Background: a drone's tail and rear lifting rotor sit on one carbon boom, 25 outside and 22 inside. This part holds the boom's front end in the fuselage.

Datum: boom axis, at the rear face of the front plywood wall.
- A second wall's front face is 74 aft. Both walls are 3 thick.
- The boom starts at the datum. A vertical hole through it, 37 aft, has a steel liner of 5.2 bore.
- The rotor pulls up with 58 N, 499 aft. In flight the tail pushes up or down with as much as 52 N, 980 aft.
- The boom must come out for repair and return to the same roll angle. Tools reach it only from below.
- Two servo leads leave the boom's mouth forwards. Just ahead of the front wall a crank sweeps up to 13 below the axis, and a tab on it up to 7.6 below, 12 to the right. Neither must touch them.
- Two needed a year.

The tail's push is the worst load and becomes a couple between the walls: 52 x 980/74 = 689 N at the rear one. So the part spans both, with a flange, a 29 spigot and two 5 mm pegs at each end to set line and roll. It is sintered PA12, because the jaws, flanges and lead trough then come as one piece.

Clamping the whole length would need a slit that weakens the tube. Instead two jaws, each 22 long and 42 apart, are freed by slits and drawn up by M4 screws from below. The bore is 25.1 in the jaws and 25.4 in the closed rings, so the boom slides in easily.

A 5 mm shoulder screw through the liner sets roll. Its hole is drilled square to the pegs after printing. The shoulder seats on the insert with the head 0.5 clear, so tightening it squeezes nothing. A half-round trough ahead of the wall carries the leads, its underside 11.5 below the axis. That leaves 1.5 to the crank and 2.5 to its tab.

CAD program (CadQuery, mm):

```python
"""Boom socket. Between the two plywood walls, here called formers, which locate and clock it. The cross screw clocks the boom; then two jaws clamp it.

x runs to the left, y aft, z up. The boom's axis is x = z = 0; the datum, the rear face of the front wall, lies at y = 256.
"""

import cadquery as cq

GRIP = 0.1  # play of a clamp before it is drawn up
SLIP = 0.4  # play of a tube that slides through a closed sintered bore, on the diameter
PLY = 3.0
CROSS_HOLE = 5.1
PEG_D = 5
PEG_L = 3.5
BAY_FORMER_Y = 253
TAIL_FORMER_Y = 330
BOOM_D = 25
BOOM_SCREW_Y = 293
SOCKET_D = 31
SOCKET_SPIGOT = 29
SOCKET_FLANGE = (76, 36, 2.5)
SOCKET_PEG_X = 31
JAW_Y, JAW_L, JAW_SLOT, JAW_EAR, JAW_SCREW_X = (272, 314), 22, 1.5, (12, 16), -20.5
GUARD_D = 23
GUARD_BORE = 20
GUARD_FROM = 236
SIDES = (1, -1)


def around(middle, size):
    return middle - size / 2, middle + size / 2


def at_y(y):
    return cq.Workplane("XZ", origin=(0, y, 0))


def rod(x, y, z0, z1, d):
    """An upright boss or bore."""
    return cq.Workplane("XY", origin=(x, y, z0)).circle(d / 2).extrude(z1 - z0)


NODE_RING = 31
BOSS_TOP = 20
CROSS_SEAT = BOSS_TOP - 6  # the lower face of a cross screw's insert


def peg(x, y, out):
    """It ends in a cone."""
    return (
        at_y(y)
        .center(x, 0)
        .circle(PEG_D / 2)
        .extrude(-out * PEG_L)
        .faces(">Y" if out > 0 else "<Y")
        .edges()
        .chamfer(1)
    )


y0, y1, (width, height, thick) = BAY_FORMER_Y + PLY, TAIL_FORMER_Y, SOCKET_FLANGE

socket = at_y(y0).circle(SOCKET_D / 2).extrude(y0 - y1)
for y, out in ((y0, -1), (y1, 1)):
    socket = socket.union(at_y(y).slot2D(width, height).extrude(out * thick))
    socket = socket.union(at_y(y).circle(SOCKET_SPIGOT / 2).extrude(-out * PLY))
    for side in SIDES:
        socket = socket.union(peg(side * SOCKET_PEG_X, y, out))

guard_l = BAY_FORMER_Y - GUARD_FROM
guard = (
    at_y(GUARD_FROM)
    .circle(GUARD_D / 2)
    .extrude(-guard_l)
    .cut(
        cq.Workplane("XY", origin=(0, GUARD_FROM, 0)).box(
            40, guard_l, 20, centered=(True, False, False)
        )
    )
)
socket = socket.union(guard)

# Boss, bore and insert seat of a shoulder screw that comes from below through a tube
socket = (
    socket.union(rod(0, BOOM_SCREW_Y, -NODE_RING / 2, BOSS_TOP, 10))
    .cut(rod(0, BOOM_SCREW_Y, -NODE_RING, CROSS_SEAT, CROSS_HOLE))
    .cut(rod(0, BOOM_SCREW_Y, CROSS_SEAT, BOSS_TOP, 5))
)

ears = (
    cq.Workplane("XY")
    .pushPoints([(JAW_SCREW_X / 2, y) for y in JAW_Y])
    .slot2D(abs(JAW_SCREW_X) + JAW_EAR[0], JAW_EAR[0])
    .extrude(JAW_EAR[1] / 2, both=True)
)
socket = socket.union(ears)

# The bore is close in the jaws and wider in the closed rings
close, wide = (BOOM_D + GRIP) / 2, (BOOM_D + SLIP) / 2
profile = [(0, GUARD_FROM), (GUARD_BORE / 2, GUARD_FROM), (GUARD_BORE / 2, y0), (wide, y0)]
for y in JAW_Y:
    a, b = around(y, JAW_L)
    profile += [(wide, a), (close, a), (close, b - (wide - close)), (wide, b)]
profile += [(wide, y1 + PLY - 0.6), (wide + 0.6, y1 + PLY), (0, y1 + PLY)]
bore = cq.Workplane("XY").polyline(profile).close().revolve(360, (0, 0), (0, 1))
socket = socket.cut(bore)

for y in JAW_Y:
    socket = socket.cut(cq.Workplane("XY", origin=(-20, y, 0)).box(40, JAW_L, JAW_SLOT))
    for side in SIDES:
        slit = cq.Workplane("XY", origin=(-40, y + side * (JAW_L + JAW_SLOT) / 2, -40)).box(
            40 + BOOM_D / 3, JAW_SLOT, 40 + JAW_SLOT / 2, centered=(False, True, False)
        )
        socket = socket.cut(slit)
    seat = JAW_EAR[1] / 2 - 6
    socket = socket.cut(rod(JAW_SCREW_X, y, -JAW_EAR[1], seat, 4.5))
    socket = socket.cut(rod(JAW_SCREW_X, y, seat, JAW_EAR[1], 5))

result = socket
```
